Two gearmotors lie end to end across the tail of a tracked carrier. This part closes the frame round them from below and ties its side plates together. Sizes count from the motors' common axis.

- Side plates: 824 mm apart. Top plate: underside 47 mm above the axis, with a covered opening over each gearmotor, 160 mm long and 354 mm wide. All are welded to it.
- Gearmotors: 140 mm high.
- The track frames' mounting plates end 85 mm ahead of the axis, where the frame needs a cross wall. Cables and air must pass through it.
- Four weld nuts, 18.5 mm across, sit under the top plate 95 mm ahead, at 114 and 354 mm each side of centre.
- Tools bolt on at the rear, against two 8 mm pads of 120 × 90 mm that are welded to this part 115 mm behind the axis, and into weld nuts inside it: M12, two groups of 80 × 50 mm, centred 250 mm each side and 14 mm below the axis. The tools weigh 150 kg; allow threefold shock.
- Brake levers with 16 mm knobs stick out rearward, 143 mm each side, and are drawn inboard.
- 100 a year.

One folded channel can be floor, cross wall and tool wall at once, so I bend it from 3 mm S355. With the top plate welded to both its edges, its three sides work as one deep cross member, with fewer welds than separate walls.

It is 203 mm long and 129 mm deep outside. The floor passes 9 mm below the gearmotors' widest flange.

Five slots of 135 × 50 mm in the front wall let cables and air through. They leave 25 mm of metal between them and 57 mm below, so the wall still works as a cross member. Four notches in its top edge clear the weld nuts.

The rear wall has the eight M12 clearance holes. The welded pads spread the tools' load over its 3 mm sheet. Two slots of 48 × 22 mm are set 8 mm inboard of the brake levers, since that is the way they move.

Water that gets in leaves by three 20 mm holes in the floor.

CAD program (OpenSCAD, mm):

```openscad
// Rear tray. x runs rearward, y to the right and z up; the motors' common axis lies at x = 960, z = 354.
// With the top plate it is the frame's rear cross member.

$fn = 96;
eps = 0.01;

SIDES = [-1, 1]; // left, right
SKIN = 3;
SHEET = 4;
PLATE = 6;
BEND = 2; // inside radius of a bend, in thicknesses
CLEAR_12 = 13.5; // clearance hole for M12
FRAME_Y = 412;
FRAME_TOP = 405;
FRAME_REAR = 1075;
FRAME_OUT = FRAME_Y + PLATE;
FRAME_UNDER = FRAME_TOP - SHEET;
TRAY_X = 872;
TRAY_LOW = 272;
TRAY_WINDOW = [135, 50];
TRAY_WINDOWS = 5;
TRAY_PITCH = 160;
TRAY_NOTCH = [30, 12];
TOOL_Y = 250; // two groups of four M12
TOOL_Z = 340;
TOOL_PITCH = [80, 50];
DRIVE_X = 960;
DRIVE_Z = 354;
RELEASE_AT = -275;
RELEASE_WINDOW = [48, 22];
BAY_Y = 58;
COVER_SCREW_Y = 120;
COVER_Y = (BAY_Y + FRAME_Y - 2) / 2;
DRAIN_D = 20;

// A slot of the given overall length and width, centred
module slot(size) {
    hull()
        for (s = SIDES)
            translate([s * (size[0] - size[1]) / 2, 0])
                circle(d = size[1]);
}

// The area within the tray's walls, inset from the outer faces, with lower corners of radius r
module trough(inset, r, top) {
    left = TRAY_X + inset;
    right = FRAME_REAR - inset;
    hull() {
        for (x = [left + r, right - r])
            translate([x, TRAY_LOW + inset + r])
                circle(r);
        translate([left, top - 1])
            square([right - left, 1]);
    }
}

// The section of the bent sheet
module section() {
    difference() {
        trough(0, (BEND + 1) * SKIN, FRAME_UNDER);
        trough(SKIN, BEND * SKIN, FRAME_UNDER + 1);
    }
}

// Cuts a profile drawn in y and z through the upright wall that starts at x
module through_wall(x) {
    translate([x - eps, 0, 0])
        rotate([90, 0, 90])
            linear_extrude(height = SKIN + 2 * eps)
                children();
}

module rear_tray() {
    difference() {
        rotate([90, 0, 0])
            linear_extrude(height = 2 * FRAME_Y, center = true)
                section();

        // drains
        for (y = [-300, 0, 300])
            translate([DRIVE_X, y, TRAY_LOW - eps])
                cylinder(d = DRAIN_D, h = SKIN + 2 * eps);

        through_wall(FRAME_REAR - SKIN) {
            for (s = SIDES, a = SIDES, b = SIDES)
                translate([s * TOOL_Y + a * TOOL_PITCH[0] / 2, TOOL_Z + b * TOOL_PITCH[1] / 2])
                    circle(d = CLEAR_12);
            // for the brakes' levers
            for (s = SIDES)
                translate([s * (FRAME_OUT + RELEASE_AT - 8), DRIVE_Z])
                    slot(RELEASE_WINDOW);
        }

        through_wall(TRAY_X) {
            // for cables and air
            for (i = [0 : TRAY_WINDOWS - 1])
                translate([(i - (TRAY_WINDOWS - 1) / 2) * TRAY_PITCH, DRIVE_Z])
                    slot(TRAY_WINDOW);
            // room for the covers' weld nuts
            for (s = SIDES, a = SIDES)
                translate([s * COVER_Y + a * COVER_SCREW_Y, FRAME_UNDER])
                    slot(TRAY_NOTCH);
        }
    }
}

rear_tray();
```
